Last gear in a toy robot's drive, fixed on the wheel axle. Heights z are from the gearcase's inner face.

Its driver is a 10-tooth pinion: module 0.6, 20° pressure angle, profile shift +0.25, z 7.4 to 12, 11.4 mm away. The ratio must be 2.8. On the same pin as that pinion turns a larger wheel, 15.75 mm over its teeth, at z 5.2 to 7.4; keep clear of it.

The axle is 4 mm steel with a straight knurl standing 0.25 mm over its diameter, between z 5.8 and 11. A collar on it ends at z 4.8, and the gear is pressed against that. The cover's bearing boss begins at z 12.15 and takes the gear's end thrust when the wheel is pulled off.

There is no clutch: with the wheel held, 0.206 N m passes through. Normal speed is up to 119 rpm, greased. 40,000 a year.

A ratio of 2.8 from 10 teeth makes 28. The 11.4 mm centre distance is the standard one, so I shift the profile by −0.25 to match the pinion.

The held wheel sizes the teeth: 0.206 N m on the 8.4 mm pitch radius is 24.6 N. With a face of 4.2 mm at module 0.6 and a form factor of 0.28, the stress is about 35 MPa. Acetal bears that and runs well in grease.

The toothed part takes z 7.8 to 12, 0.4 mm above the larger wheel. The hub goes on down to the collar beside that wheel, whose teeth come within 3.5 mm of the axle's centre. At 6.2 mm across, the hub clears them by about 0.4 mm. It makes the 3.98 mm bore 7.2 mm long, which gives the knurl length to grip and keeps the gear square.

Both faces are dished by 0.9 mm, leaving a 2.4 mm web. The gear is injection moulded, and the gate's scar lies sunk in a dish.

The model, in CadQuery:

```python
"""Output gear. Its z = 0 is the toothed part's inner face, which is z 7.8 in the brief; z runs the same way."""

from math import acos, cos, degrees, pi, radians, sin, tan
import cadquery as cq

DRAFT = 1
OUTPUT_MODULE, PRESSURE_ANGLE, SHIFT, BACKLASH = 0.6, 20, 0.25, 0.1
OUTPUT_TEETH = 28
OUTPUT_W = 4.2
AXLE_D = 4
KNURL_PRESS = 0.02
LEAD_IN = 0.3
OUTPUT_HUB_D, OUTPUT_HUB_IN, OUTPUT_RIM_D, OUTPUT_DISH = 6.2, 3, 11.8, 0.9


def polar(length, angle):
    return (length * cos(radians(angle)), length * sin(radians(angle)))


def post(d, z0, z1, draft=DRAFT):
    """Round boss, or cored hole, d across at z0 and narrowing toward z1."""
    plane = cq.Plane(origin=(0, 0, z0), xDir=(1, 0, 0), normal=(0, 0, z1 - z0))
    return cq.Workplane(plane).circle(d / 2).extrude(abs(z1 - z0), taper=draft)


def gear_profile(teeth, shift, module):
    """Involute teeth with round roots, the first on the x axis."""
    pitch_r, pressure = module * teeth / 2, radians(PRESSURE_ANGLE)
    base_r, tip_r = pitch_r * cos(pressure), pitch_r + module * (1 + shift)
    foot_r, root_r = tip_r - 2 * module, tip_r - 2.25 * module
    thickness = module * (pi / 2 + 2 * shift * tan(pressure)) - BACKLASH / 2

    def half_angle(r):
        a = acos(min(base_r / r, 1))
        return degrees(thickness / 2 / pitch_r + tan(pressure) - pressure - tan(a) + a)

    radii = [base_r + (tip_r - base_r) * f for f in (0, 0.15, 0.4, 0.7, 1)]
    step = 360 / teeth
    profile = cq.Workplane("XY").moveTo(*polar(foot_r, -half_angle(foot_r)))
    for k in range(teeth):
        middle = k * step
        rising = [polar(r, middle - half_angle(r)) for r in radii]
        falling = [polar(r, middle + half_angle(r)) for r in reversed(radii)]
        profile = (
            profile.lineTo(*rising[0])
            .spline(rising[1:], includeCurrent=True)
            .threePointArc(polar(tip_r, middle), falling[0])
            .spline(falling[1:], includeCurrent=True)
            .lineTo(*polar(foot_r, middle + half_angle(foot_r)))
            .threePointArc(
                polar(root_r, middle + step / 2),
                polar(foot_r, middle + step - half_angle(foot_r)),
            )
        )
    return profile.close()


part = gear_profile(OUTPUT_TEETH, -SHIFT, OUTPUT_MODULE).extrude(OUTPUT_W)
for face, web in ((0, OUTPUT_DISH), (OUTPUT_W, OUTPUT_W - OUTPUT_DISH)):
    part = part.cut(post(OUTPUT_RIM_D, face, web, draft=20))
part = part.union(post(OUTPUT_HUB_D, OUTPUT_DISH, -OUTPUT_HUB_IN, draft=DRAFT / 2))
part = part.union(post(OUTPUT_HUB_D, OUTPUT_W - OUTPUT_DISH, OUTPUT_W))

bore = (
    cq.Workplane("XY", origin=(0, 0, -OUTPUT_HUB_IN))
    .circle((AXLE_D - KNURL_PRESS) / 2)
    .extrude(OUTPUT_HUB_IN + OUTPUT_W)
)
part = part.cut(bore)
part = part.faces("<Z").edges(cq.selectors.RadiusNthSelector(0)).chamfer(LEAD_IN)

result = part
```
